A belt pulley drives the wave generator of a strain-wave gear through this shaft, at up to 4,750 rpm and 4.8 N m, with about 300 N of belt pull 6.5 mm outside the main bearing's middle. Counted from the inner end of the generator's hub toward the pulley, the hub (14 mm bore, 5 × 5 × 14 mm key, two M4 set screws) fills 0 to 19 mm, a 3.5 mm spacer and the main bearing (17 × 30 × 7) follow to 29.5 mm, and a lip seal for a 20 mm shaft touches at 31 mm; the pulley has an 18 mm bore, 2.2 mm deep, from 34.3 mm, and six M3 on a 12 mm circle. On the other side a 1 mm spacer and a 10 × 19 × 5 bearing end at -6 mm; it runs in grease, and 1,200 are made a year.

Both bearings, their spacers and the generator slide on from the tail, so the diameters grow from there: 10, 14, 17 and 20 mm. The 20 mm seal track is also the shoulder for the main bearing, and the bearing's spacer stops the generator, which its two set screws keep from sliding back toward the tail. No nut or circlip is needed on the shaft.

Torque is small. At the keyway about 11 mm of solid core remains: 16 × 4,800 / (π × 11³) = 18 MPa. Fits matter more, so the C45 shaft is turned, its seal track hardened, and journals and seats ground.

The pulley is centred on a 17.99 mm spigot and held by six M3, which grip by friction: 6 × 3.9 kN × 0.1 × 6 mm = 14 N m, nearly three times the 4.8 N m needed and about twice the motor's own peak. That is shorter than a keyed stub and keeps the belt close to the bearing. A ramp from spigot to track leads the seal's lip on without cutting it.

The part in FreeCAD (millimetres):

```python
"""J2 input shaft. z runs toward the pulley; the inner end of the generator's hub, from which the brief counts, is at z = -4."""

import math
import FreeCAD as App
import Part
from FreeCAD import Vector

LEAD = 0.5  # lead-in chamfers
TIGHT_JOURNAL = 0.005
PITCH = {2.5: 0.45, 3: 0.5, 4: 0.7, 5: 0.8, 6: 1, 8: 1.25, 10: 1.5}
SHIM_T = 1


class B6903:
    d, w = 17, 7


class B6800:
    d, w = 10, 5


INPUT_THREAD = 6


class CUP32:
    flange = 14
    shaft = 14
    key = 5
    key_l = 14
    spline_z = 1
    tail = B6800


WAVE_HUB_L = 5
GEAR_PLAY = 0.01
INPUT_SPACER, INPUT_SEAL, SEAL_GAP = 3.5, (20, 26, 4), 0.3
PULLEY_SPIGOT = (18, 2.2)
PULLEY_PCD = 12


def polar(r, angle):
    return r * math.cos(math.radians(angle)), r * math.sin(math.radians(angle))


def ring(pcd, n, start=0.0):
    return [polar(pcd / 2, start + 360 * k / n) for k in range(n)]


def stepped(z, steps, lead=LEAD):
    """A turned profile (r, z) from z through steps (diameter, up to z), with a chamfer on each corner that stands out."""
    points = []
    for k, (d, to) in enumerate(steps):
        r = d / 2
        first = k == 0 or d - steps[k - 1][0] > 2 * lead
        last = k == len(steps) - 1 or d - steps[k + 1][0] > 2 * lead
        points += [(r - lead, z), (r, z + lead)] if first else [(r, z)]
        points += [(r, to - lead), (r - lead, to)] if last else [(r, to)]
        z = to
    return points


def ramped(profile, d, z, ramp):
    """A profile whose seal track or journal, of diameter d, ends at z in a lead-in."""
    k = min((k for k, (r, _) in enumerate(profile) if r == d / 2), key=lambda k: abs(profile[k][1] - z))
    out = 1 if z > profile[k][1] else -1
    moved = {k: (d / 2, z - out * ramp[1]), k + out: (d / 2 - ramp[0], z)}
    points = [moved.get(n, p) for n, p in enumerate(profile)]
    return points[:1] + [b for a, b in zip(points, points[1:]) if math.hypot(b[0] - a[0], b[1] - a[1]) > 0.001]


def turned(outer):
    """The solid inside a profile (r, z)."""
    points = [Vector(r, 0, z) for r, z in [*outer, (0, outer[-1][1]), (0, outer[0][1])]]
    face = Part.Face(Part.makePolygon(points + points[:1]))
    return face.revolve(Vector(0, 0, 0), Vector(0, 0, 1), 360)


def tap_drill(size, depth):
    """Diameter and depth of the hole under a thread."""
    pitch = PITCH[size]
    return size - pitch, depth + 2 * pitch


def spline_top(cup):
    return cup.spline_z + cup.flange


def wave_end(cup):
    """The wave generator's hub looks into the cup, and ends here."""
    return cup.spline_z - WAVE_HUB_L


def tail_z(cup):
    return wave_end(cup) - SHIM_T - cup.tail.w


def input_bearing_z(cup):
    return spline_top(cup) + INPUT_SPACER


def nose_top(cup):
    return input_bearing_z(cup) + B6903.w + SEAL_GAP + INPUT_SEAL[2]


def pulley_seat(cup):
    """Where the input shaft's spigot for the pulley starts and ends."""
    return nose_top(cup) + 0.5, nose_top(cup) + 0.5 + PULLEY_SPIGOT[1]


PULLEY_HOLES = ring(PULLEY_PCD, 6)


def input_shaft(cup):
    """Tail journal with a shoulder for its bearing's spacer, keyed seat of the wave generator, journal, hardened seal track, and spigot and threads for the pulley."""
    shoulder, end = pulley_seat(cup)
    spigot = PULLEY_SPIGOT[0] - GEAR_PLAY
    steps = [(cup.tail.d + TIGHT_JOURNAL, wave_end(cup)), (cup.shaft - GEAR_PLAY, spline_top(cup) + LEAD), (B6903.d + TIGHT_JOURNAL, input_bearing_z(cup) + B6903.w),
             (INPUT_SEAL[0], shoulder), (spigot, end)]
    outer = ramped(stepped(tail_z(cup), steps, lead=0.25), steps[2][0], steps[1][1], (1, 1))
    outer = ramped(outer, INPUT_SEAL[0], shoulder, ((INPUT_SEAL[0] - spigot) / 2, 2.5))
    shaft = turned(outer).cut(keyway(cup))

    # pulley screws
    core, deep = tap_drill(3, INPUT_THREAD)
    for x, y in PULLEY_HOLES:
        shaft = shaft.cut(Part.makeCylinder(core / 2, deep, Vector(x, y, end - deep)))
        shaft = shaft.cut(Part.makeCylinder(3 / 2, INPUT_THREAD, Vector(x, y, end - INPUT_THREAD)))
    return shaft


def keyway(cup):
    """The slot for the wave generator's key, from its floor outward, long side along the shaft."""
    x = key_top(cup) - cup.key
    middle = (wave_end(cup) + spline_top(cup)) / 2
    r = cup.key / 2
    low = middle - (cup.key_l - cup.key) / 2
    high = middle + (cup.key_l - cup.key) / 2
    edges = [
        Part.LineSegment(Vector(x, r, low), Vector(x, r, high)),
        Part.Arc(Vector(x, r, high), Vector(x, 0, high + r), Vector(x, -r, high)),
        Part.LineSegment(Vector(x, -r, high), Vector(x, -r, low)),
        Part.Arc(Vector(x, -r, low), Vector(x, 0, low - r), Vector(x, r, low)),
    ]
    floor = Part.Face(Part.Wire([e.toShape() for e in edges]))
    return floor.extrude(Vector(0.6 * cup.key + 0.2, 0, 0))


def key_top(unit):
    return unit.shaft / 2 + 0.4 * unit.key


cup = CUP32
result = input_shaft(cup)
Part.show(result)
```
